Inside a robot's forearm a thin aluminium tube, 44 mm outside, 40 mm inside and 196 mm long, guides the cables along the roll axis, and this part holds the tube's rear end so that the rest stands free. It sits in the forearm's 90 mm bore, on a shoulder that leaves an 80 mm hole, and a steel hub with a 78 mm bore closes on it from behind, leaving a gap of 3 mm; the tube starts 4 mm ahead of the hub's end. The load is only the tube's 0.14 kg and the drag of cables that twist by up to 200° either way, and the yearly need is 400. The way through the hub and the tube is open to the dust and splashes outside, but the forearm around the tube holds motors and their plugs and is closed to IP54, so this part must seal as well.

The hub and the forearm already close on each other, so the simplest fastening is a flange trapped between them. It's 89.9 mm across and 2.8 mm thick: it drops into the 90 mm bore and rests on the 5 mm wide shoulder. No screws are needed.

A flange of the full 3 mm would have no clearance in the gap. With the gap 0.1 mm under size and the flange 0.05 mm over, it would hold the hub 0.15 mm off the forearm's face, and that joint carries the whole forearm. At 2.8 ±0.05 mm the flange has 0.05 to 0.35 mm of play in a gap of 3 ±0.1 mm. That gap is what the hub's 4 mm spigot leaves of the bore's 7 mm depth, so the designers of the hub and the forearm are asked to hold each of these to ±0.05 mm. Silicone liquid gasket on both the flange's faces, in an unbroken ring on the shoulder, fills the play and keeps dust and water out of the forearm.

A 54 mm collar stands forward through the 80 mm hole. Its 44.2 mm bore takes the tube over 16 mm, with 0.1 mm all round for retaining compound. Less the 1 mm chamfer at its mouth, that gives about 2,100 mm² of bond for a tube that weighs 0.14 kg, and an unbroken ring of compound seals the tube too. Behind it the bore narrows to 38 mm, which makes a stop for the tube's end. The stop's edges are chamfered 1 mm, as cables slide over them.

The part is round throughout, so it's turned from aluminium bar. Aluminium matches the tube and keeps the forearm light.

CAD program (FreeCAD, mm):

```python
"""Guide flange. Z runs forward along the roll axis; the hub's end is at z = 320, and the flange rests on the forearm's shoulder at z = 323."""

import FreeCAD as App
import Part
from FreeCAD import Vector

WIDE_PLAY = 0.1
LEAD = 1
GROMMET_D = 40
HUB_PILOT = 90
HUB_PILOT_L = 4
GUIDE_WALL = 2
GUIDE_FLANGE_T = 3  # with its play: the gap between the hub and the shoulder
FLANGE_PLAY = 0.2  # off the flange's rear, so that the hub seats on the forearm; liquid gasket fills it
FOREARM_X = 316


def cylinder(d, z0, z1):
    return Part.makeCylinder(d / 2, z1 - z0, Vector(0, 0, z0))


GUIDE_FOOT = FOREARM_X + HUB_PILOT_L
GUIDE_START, GUIDE_D = GUIDE_FOOT + 4, GROMMET_D + 2 * GUIDE_WALL

rear = GUIDE_FOOT + FLANGE_PLAY
shoulder = GUIDE_FOOT + GUIDE_FLANGE_T
front = GUIDE_START + 16
flange_d, sleeve_d = HUB_PILOT - WIDE_PLAY, 54
bore_d, guide_bore_d = GROMMET_D - 2, GUIDE_D + 2 * WIDE_PLAY

part = cylinder(flange_d, rear, shoulder).fuse(cylinder(sleeve_d, shoulder, front)).removeSplitter()
part = part.cut(cylinder(bore_d, rear - 1, front + 1))
part = part.cut(cylinder(guide_bore_d, GUIDE_START, front + 1))

# the square outer edges are broken; the inside corners stay sharp
broken = [
    (flange_d, rear),
    (flange_d, shoulder),
    (sleeve_d, front),
    (guide_bore_d, front),
    (bore_d, GUIDE_START),
    (bore_d, rear),
]
edges = [
    e for e in part.Edges
    if isinstance(e.Curve, Part.Circle)
    and any(abs(e.Curve.Radius - d / 2) < 1e-4 and abs(e.Curve.Center.z - z) < 1e-4 for d, z in broken)
]

result = part.makeChamfer(LEAD, edges)
Part.show(result)
```
